- Seals a cable gland's flange against the outside of an enclosure wall, under 5 bar of water, at -40 to +100 °C.
- Flange: hexagon, 27 mm across flats and 29.2 mm across its blunted corners.
- Wall: flat, with a 22.8 mm hole on the same axis.
- Below the flange the gland has a plain neck, 21.16 mm in diameter and 1 mm long, then a thread 22.5 mm outside.
- The gasket goes on over the thread by hand, and must not fall off before the gland is mounted.
- A locknut behind the wall supplies the squeeze. Thread length is short, so thickness here costs wall thickness there.
- Needed: 200,000 a year, at very low cost.

A flat ring is enough here, and it can be cut from EPDM strip in one stroke of a steel-rule die, bore and outline together.

The bore is 21.6 mm. It stretches by 4 % to pass the 22.5 mm thread, then sits loosely on the 21.16 mm neck and can't drop off. The outside is 29 mm, just inside the flange's corners. At the flats the flange presses a band (27 - 22.8) / 2 = 2.1 mm wide, the narrowest place in the seal.

Thickness is 1 mm, the same as the neck. A squeeze of about a fifth takes 0.2 mm and leaves the rest of the thread for wall and nut. The ring is 3.7 mm wide, so it cuts cleanly and keeps its shape in handling.

The part in build123d (millimetres):

```python
"""Gasket."""

from build123d import *

GASKET_D, GASKET_T = 29, 1
GASKET_BORE = 21.6  # undersize, so that it stays behind the thread

with BuildPart() as gasket:
    with BuildSketch():
        Circle(GASKET_D / 2)
        Circle(GASKET_BORE / 2, mode=Mode.SUBTRACT)
    extrude(amount=GASKET_T)

result = gasket.part
```
